- Forms the upper part of two landing legs and joins them under a 206 kg cargo drone, which stands on two of these.
- Datum: the aircraft's centreline at the height of the tube's horizontal axis.
- Two clamps, 14 mm wide with 45 mm bores, hold it at y ±156.4.
- The legs splay 22° from vertical as they stand, with the tie on. Each is bent 2° wider, to 24°, and so keeps the tie taut with 300 N. Their axes meet the horizontal at y ±389, and the tube ends 494 mm down each leg on a joint sleeve that fits inside it. Rivets of 4 mm sit 34 and 64 mm above each end, on the outer side.
- Feet stand at y ±694, 777 mm below the datum.
- A tie pulls the legs together 565 mm below the datum, with 300 N plus about 330 N for each g.
- Touchdown: 4.6 g.
- Outdoors; 200 a year.

One bent tube avoids welded corners, which would lose strength where the legs turn. At 4.6 g each foot pushes up with 2.3 kN and the tie pulls with 1.8 kN. Their moments largely cancel, leaving about 220 N m at the clamps and, in the opposite sense, up to 240 N m in the bends.

A tube of 45 × 1.2 mm has a section modulus of 1,760 mm³, so the bends see about 136 MPa from the moment and 18 MPa from the 3 kN that press along the tube, 154 MPa in all. That suits 6061-T6 and leaves something for the flattening of the bends, which the sum ignores.

The bend radius is 180 mm, four diameters, so that the thin wall can be bent soft over a mandrel; it is aged afterwards. The program draws the tube as it stands, with bends of 68°. It must be made with bends of 66°, or the tie is left without its 300 N. The bends begin at y ±268, which leaves the clamps on straight tube. Two 4.1 mm rivet holes at each end go through the outer wall only.

The part in CadQuery (millimetres):

```python
"""Cross tube, drawn as it stands with its tie on. Its horizontal axis lies at z = -118."""

import math
import cadquery as cq

RIVET_HOLE = 4.1
GEAR_D = 45
GEAR_TOP = -118
GEAR_HALF = 389
GEAR_SPLAY = 22
ARCH_WALL = 1.2
ARCH_R = 180
GEAR_SEAM = 495
SPIGOT_COLLAR = 2
SPIGOT_RIVETS = (35, 65)
BOTH = (1, -1)


def sin(angle):
    return math.sin(math.radians(angle))


def cos(angle):
    return math.cos(math.radians(angle))


def on_leg(along):
    """The point (y, z) of a leg's axis, that far down from its upper corner."""
    return (GEAR_HALF + along * sin(GEAR_SPLAY), GEAR_TOP - along * cos(GEAR_SPLAY))


ARCH_END = on_leg(GEAR_SEAM - SPIGOT_COLLAR / 2)
ARCH_BEND = ARCH_R * math.tan(math.radians((90 - GEAR_SPLAY) / 2))  # from a corner to the ends of its arc
ARCH_HOLES = [((0, s * (y + GEAR_D / 2 * cos(GEAR_SPLAY)), z + GEAR_D / 2 * sin(GEAR_SPLAY)), (0, -s * cos(GEAR_SPLAY), -sin(GEAR_SPLAY)))
              for s in BOTH for y, z in [on_leg(GEAR_SEAM - up) for up in SPIGOT_RIVETS]]


def make_cross_tube():
    bend_y, bend_z = on_leg(ARCH_BEND)
    path = (
        cq.Workplane("YZ")
        .moveTo(-ARCH_END[0], ARCH_END[1])
        .lineTo(-bend_y, bend_z)
        .tangentArcPoint((-GEAR_HALF + ARCH_BEND, GEAR_TOP), relative=False)
        .lineTo(GEAR_HALF - ARCH_BEND, GEAR_TOP)
        .tangentArcPoint((bend_y, bend_z), relative=False)
        .lineTo(*ARCH_END)
    )
    start = cq.Plane(
        origin=(0, -ARCH_END[0], ARCH_END[1]),
        xDir=(1, 0, 0),
        normal=(0, sin(GEAR_SPLAY), cos(GEAR_SPLAY)),
    )
    arch = (
        cq.Workplane(start)
        .circle(GEAR_D / 2)
        .circle(GEAR_D / 2 - ARCH_WALL)
        .sweep(path)
    )
    for p, way in ARCH_HOLES:
        arch = arch.cut(
            cq.Workplane(cq.Plane(origin=p, xDir=(1, 0, 0), normal=way))
            .circle(RIVET_HOLE / 2)
            .extrude(GEAR_D / 4)
        )
    return arch


result = make_cross_tube()
```
